Insulation for an incubator's outer door, one each, 3,000 a year. It fills the space between the painted front skin and a heater foil on the inner lining, at up to 60 °C.

Datum: the skin's inner face; x/z from the door's centreline and lower edge. The skin is 474 mm wide inside and encloses z 1 to 849. Screw heads stand 3.5 mm in from its sides. The foil is 38 mm behind the datum.

A control unit fills an opening 163 × 193 mm, centred at 0/613, and reaches 8 mm in, with plugs and wires behind it. Screw tips reach 4 mm in at ±79/781. The unit's fixing screws, at ±87/540 and ±87/690, must be reachable from behind with a driver.

On the foil are a thermistor, 8 × 20 × 4 mm, at 15/450, and a cut-out, 20 × 30 × 4 mm, at 150/210. The wires of the control unit and the cut-out come from the door's foot; the thermistor's run up to the control unit.

Rigid polyurethane foam fills the depth: 462 × 844 × 38 mm. That leaves 6 mm at each side for the screw heads and 2 mm above and below.

A recess on the skin side, 200 × 284 mm and 16 mm deep, takes the control unit, its wires and the two screw tips above it. Behind it 22 mm of foam remain.

On the heater side a groove, 20 mm wide and 22 mm deep, runs up from the foot at x 15. It is as deep as the foam left behind the recess, so the two meet and the cable passes through without a drilled hole. The thermistor lies in the same groove. A second hollow, 30 mm wide and 8 mm deep, takes the cut-out and its wires.

Four holes, 12 to 14 mm across, let a driver reach the fixing screws. Everything opens to the front or the back and has draft, so a two-part mould makes it in one shot.

The part in build123d (millimetres):

```python
"""Door foam. The skin's inner face is y = 639, with y toward the front, and the door's lower edge is z = 50.
Seen from the front, +x is on the left. The console is the control unit."""

from build123d import *

T = 1
D = 560
DOOR_Z, DOOR_H, DOOR_Y, SKIN_Y, SKIN_X = 475, 850, 576, 640, 238
DOOR_CUT_OUT = (150, 260)
LINER_DISH = 24
CONSOLE_W = 190
KEY_PORT = (15, 652)
UP = (Align.CENTER, Align.CENTER, Align.MIN)
SIDES = (-1, 1)


def rear(x, z, y=0):
    """A place on a face that looks to the rear; its z points out of the face."""
    return Plane((x, y, z), x_dir=(1, 0, 0), z_dir=(0, -1, 0)).location


def front(x, z, y=D):
    return Plane((x, y, z), x_dir=(-1, 0, 0), z_dir=(0, 1, 0)).location


def lifted(places, height):
    return [p * Pos(0, 0, height) for p in places]


CONSOLE_SCREWS = [rear(s * 87, z, SKIN_Y - T) for s in SIDES for z in (590, 740)]

back = DOOR_Y + LINER_DISH + 1
with BuildPart() as foam:
    with BuildSketch(Plane(front(0, DOOR_Z, SKIN_Y - T))):
        RectangleRounded(2 * SKIN_X - 14, DOOR_H - 6, 3)
    extrude(amount=back - SKIN_Y + T, taper=1.5)
    with BuildSketch(Plane(front(0, 702, SKIN_Y - T))):
        RectangleRounded(CONSOLE_W + 10, 284, 5)
    extrude(amount=-16, taper=3, mode=Mode.SUBTRACT)
    with BuildSketch(Plane(front(KEY_PORT[0], 360, back))):
        RectangleRounded(20, 660, 5)
    extrude(amount=SKIN_Y - T - 16 - back, taper=3, mode=Mode.SUBTRACT)  # for the console's cable and the thermistor
    with BuildSketch(Plane(front(DOOR_CUT_OUT[0], DOOR_CUT_OUT[1] - 100, back))):
        RectangleRounded(30, 250, 5)
    extrude(amount=8, taper=3, mode=Mode.SUBTRACT)  # for the cut-out and its wires
    with Locations(*lifted(CONSOLE_SCREWS, 16)):
        Cone(6, 7, SKIN_Y - T - 16 - back, align=UP, mode=Mode.SUBTRACT)  # a driver reaches the console's screws

result = foam.part
```
